Job: the rotating top of a drone motor. It joins shaft, magnet ring and propeller, and it should help to cool the windings beneath.

Datum: the face that the propeller's hub sits on, z = 0, on the shaft's axis.

- Shaft: 12.04 mm, pressed in from above, with an 18 mm head resting on the datum face. The bearing's inner ring, 15.8 mm across, must bear on this part at z = -7.
- Magnet ring: 85 mm bore, 88 outside, top face at z = -7, bonded on. Its magnets line the bore up to z = -11.
- Hub: four M4 screws at x ±9, y ±12.5, reaching z = -6.
- Standing parts below: a 30 mm stem up to z = -7, and coils up to z = -9 out to 38.5 mm radius.
- Loads: 147 N upward from the hub, 5 N m, up to 4,400 rpm.
- Air can enter from below, between the coils. Rain falls from above.

Quantity: 4,000 a year.

Since everything here centres on the shaft, I turn the bell from 6061 and then mill it. The disc is 6 mm thick, which gives the hub screws their full 6 mm of thread and clears the stem by 1 mm. A 15.4 mm boss reaches down to the bearing's inner ring only. The upward thrust presses the bell against the shaft's head, so it doesn't hang on the press fit.

A spigot 85 mm across and 3 mm deep centres the magnet ring, with a shoulder above it for height.

For cooling I mill 18 radial passages, 6 mm wide, from 21 mm radius out through the rim. They open above the magnet ring, 5 mm high, which makes 18 x 6 x 5 = 540 mm² of outlet. Turning, they throw air out and draw more up through the coils. They stop 2 mm below the top face, so the top stays closed to rain. The innermost ends also clear the hub's screws.

The model, in FreeCAD:

```python
"""Bell. The face that the hub sits on, z = 0 in the brief, is at z = 78 here."""

import FreeCAD as App
import Part
from FreeCAD import Vector

MOTOR_D = 88
BEARING_BORE = 12
BEARING_W = 6
BEARING_RING = 15.8
BEARING_ZS = (32, 65)
RING_TOP = 71
RING_BORE = 85
BELL_TOP, BELL_PAD_Z, BELL_SPIGOT_Z, BELL_SPIGOT_BORE = 78, 72, 68, 80
FAN_SLOTS, FAN_SLOT_W, FAN_FROM, FAN_TOP = 18, 6, 24, 76
STEM_TOP = BEARING_ZS[1] + BEARING_W
HUB_SCREW = (9, 12.5)
HUB_SCREWS = [(a * HUB_SCREW[0], b * HUB_SCREW[1]) for a, b in ((-1, -1), (-1, 1), (1, 1), (1, -1))]


def turned(points):
    """A solid of revolution about z from (radius, height) corners."""
    corners = [Vector(r, 0, z) for r, z in points]
    face = Part.Face(Part.makePolygon(corners + corners[:1]))
    return face.revolve(Vector(0, 0, 0), Vector(0, 0, 1), 360)


BELL_BOSS = BEARING_RING - 0.4
BELL_SECTION = [(BEARING_BORE / 2, STEM_TOP), (BELL_BOSS / 2, STEM_TOP), (BELL_BOSS / 2, BELL_PAD_Z), (BELL_SPIGOT_BORE / 2, BELL_PAD_Z), (BELL_SPIGOT_BORE / 2, BELL_SPIGOT_Z),
                (RING_BORE / 2 - 0.4, BELL_SPIGOT_Z), (RING_BORE / 2, BELL_SPIGOT_Z + 0.4), (RING_BORE / 2, RING_TOP), (MOTOR_D / 2, RING_TOP), (MOTOR_D / 2, BELL_TOP - 1), (MOTOR_D / 2 - 1, BELL_TOP),
                (BEARING_BORE / 2 + 0.5, BELL_TOP), (BEARING_BORE / 2, BELL_TOP - 0.5)]

bell = turned(BELL_SECTION)

# the fan's passages, which open above the magnet ring
half_w = FAN_SLOT_W / 2
start = Vector(FAN_FROM, half_w, BELL_SPIGOT_Z)
middle = Vector(FAN_FROM - half_w, 0, BELL_SPIGOT_Z)
end = Vector(FAN_FROM, -half_w, BELL_SPIGOT_Z)
outer = MOTOR_D / 2 + 1
inner_end = Part.Arc(start, middle, end).toShape()
sides = Part.makePolygon([end, Vector(outer, -half_w, BELL_SPIGOT_Z), Vector(outer, half_w, BELL_SPIGOT_Z), start])
slot = Part.Face(Part.Wire([inner_end] + sides.Edges)).extrude(Vector(0, 0, FAN_TOP - BELL_SPIGOT_Z))
bell = bell.cut([slot.rotated(Vector(0, 0, 0), Vector(0, 0, 1), i * 360 / FAN_SLOTS) for i in range(FAN_SLOTS)])

bell = bell.cut([Part.makeCylinder(4 / 2, BELL_TOP + 1, Vector(x, y, 0)) for x, y in HUB_SCREWS])

result = bell.removeSplitter()
Part.show(result)
```
